Two 5 kg battery packs stand side by side in a drone's frame. One part must locate them, guide them in from above and lift out by hand.

Datum: centre of the cradle's underside, x across.
- Each pack is 86 × 210 × 128 mm, centred at x = ±45.5, on a 74 × 190 mm foam mat.
- Below is a plate with a 150 × 170 mm window, which the part must bridge. Cable grommets 24.4 mm across stand 1.2 mm above this plate at x = ±97, y = 0.
- An upper plate, 42 to 43.5 mm up, has an opening of 183.8 × 218.8 mm with 5.4 mm corner radii. The part is lowered through it and steadied by it.
- Battery switches stand beyond x = ±116 above that plate.
- Straps 20 × 1.5 mm pass down at x = ±45.5, y = ±105.75 and under the lower plate. They hold the packs down.
- Load: 2.7 g downward, 132 N a pack.
- Lightness matters. 40 a year.

The packs need a thin tray with locating walls and a stiff middle, in small numbers. Printed PA12 gives all of it in one piece without a tool.

The pocket is 180 × 215 mm, which leaves each pack 2.5 mm of play across and 5 mm along. The 1.2 mm walls clear the upper plate by 0.7 mm a side, so that plate takes the sideways push. A closer fit is too tight for a print: PA12 scatters by about 0.3%, or 0.65 mm over 218 mm. A pocket of 181 × 216 mm would leave 0.4 mm of room in all, and a cradle might jam in the opening. Above it the rim flares 4 mm over 10 mm of height and steers the packs in.

The floor is only 1.5 mm, so a keel 47 mm high between the packs bridges the window. It bears the inner half of both packs, 132 N. Over 170 mm that is 2.8 N m, or about 2.5 MPa. PA12 bears that stress with ease, but a keel as thin as the walls would buckle first: left to itself, a strip of 1.2 mm tips sideways at about 0.25 N m even without holes (E = 1700 MPa). So the keel is 3 mm thick and has no holes, which raises this to about 3.9 N m; with 26 mm holes it would be only about 2.5 N m. This costs about 20 g over a 1.2 mm keel with holes.

The long sides are cut away except for 21 mm at each corner, which is enough to locate a pack. The cut also takes the floor's edge back to x = ±83, clear of the cable grommets. Openings in ends and floor save more weight, and four slots pass the straps.

CAD program (CadQuery, mm):

```python
"""Pack cradle. Lies loose in the frame, over the lower plate's window: a floor, a keel between the packs, and two flared ends that reach round the corners."""

import cadquery as cq

SIDES = (1, -1)
PACK = (86, 210, 128)
PACK_X = 45.5
STRAP_W = 20
STRAP_T = 1.5
STRAP_PLAY = 0.8
CRADLE = (180, 215, 4)  # leaves the walls 0.7 a side in the upper plate, for the print's scatter
CRADLE_WALL = 1.2
CRADLE_KEEL = 3  # thick and without holes, so that it doesn't buckle
CRADLE_FLOOR = 1.5
CRADLE_H = 47
CRADLE_WING = 21
CRADLE_FLARE = (4, 10)


def grid_points(width, length):
    return [(x * width / 2, y * length / 2) for y in SIDES for x in SIDES]


def strap_slots(depth):
    return (
        cq.Workplane()
        .pushPoints(grid_points(2 * PACK_X, PACK[1] + STRAP_T))
        .rect(STRAP_W + STRAP_PLAY, STRAP_T + STRAP_PLAY)
        .extrude(depth)
    )


def cradle_plan(beyond=0, z=0):
    """The pocket of both packs, or an outline so far beyond it."""
    plan = (
        cq.Sketch()
        .rect(CRADLE[0] + 2 * beyond, CRADLE[1] + 2 * beyond)
        .vertices()
        .fillet(CRADLE[2] + beyond)
    )
    return plan.moved(cq.Location((0, 0, z)))


flare, rim = CRADLE_FLARE[0], CRADLE_H + CRADLE_FLARE[1]


def flared_body(wall, floor):
    straight = cq.Workplane().placeSketch(cradle_plan(wall, floor)).extrude(CRADLE_H - floor)
    flared = (
        cq.Workplane()
        .placeSketch(cradle_plan(wall, CRADLE_H), cradle_plan(wall + flare, rim))
        .loft()
    )
    return straight.union(flared)


cradle = flared_body(CRADLE_WALL, 0).cut(flared_body(0, CRADLE_FLOOR))

side_gap = cq.Workplane().box(14, CRADLE[1] - 2 * CRADLE_WING, rim, centered=(True, True, False))
end_window = cq.Workplane().box(56, 2 * CRADLE[1], 28).edges("|Y").fillet(8)
for s in SIDES:
    cradle = cradle.cut(side_gap.translate((s * CRADLE[0] / 2, 0, 0)))
    cradle = cradle.cut(end_window.translate((s * PACK_X, 0, CRADLE_H / 2 - 1)))

keel = cq.Workplane().box(
    CRADLE_KEEL, CRADLE[1] + CRADLE_WALL, CRADLE_H, centered=(True, True, False)
)
cradle = cradle.union(keel)

cradle = cradle.cut(strap_slots(CRADLE_FLOOR))
floor_holes = cq.Workplane().rarray(34, 38, 2, 5).circle(12).extrude(CRADLE_FLOOR)
for s in SIDES:
    cradle = cradle.cut(floor_holes.translate((s * PACK_X, 0, 0)))

result = cradle
```
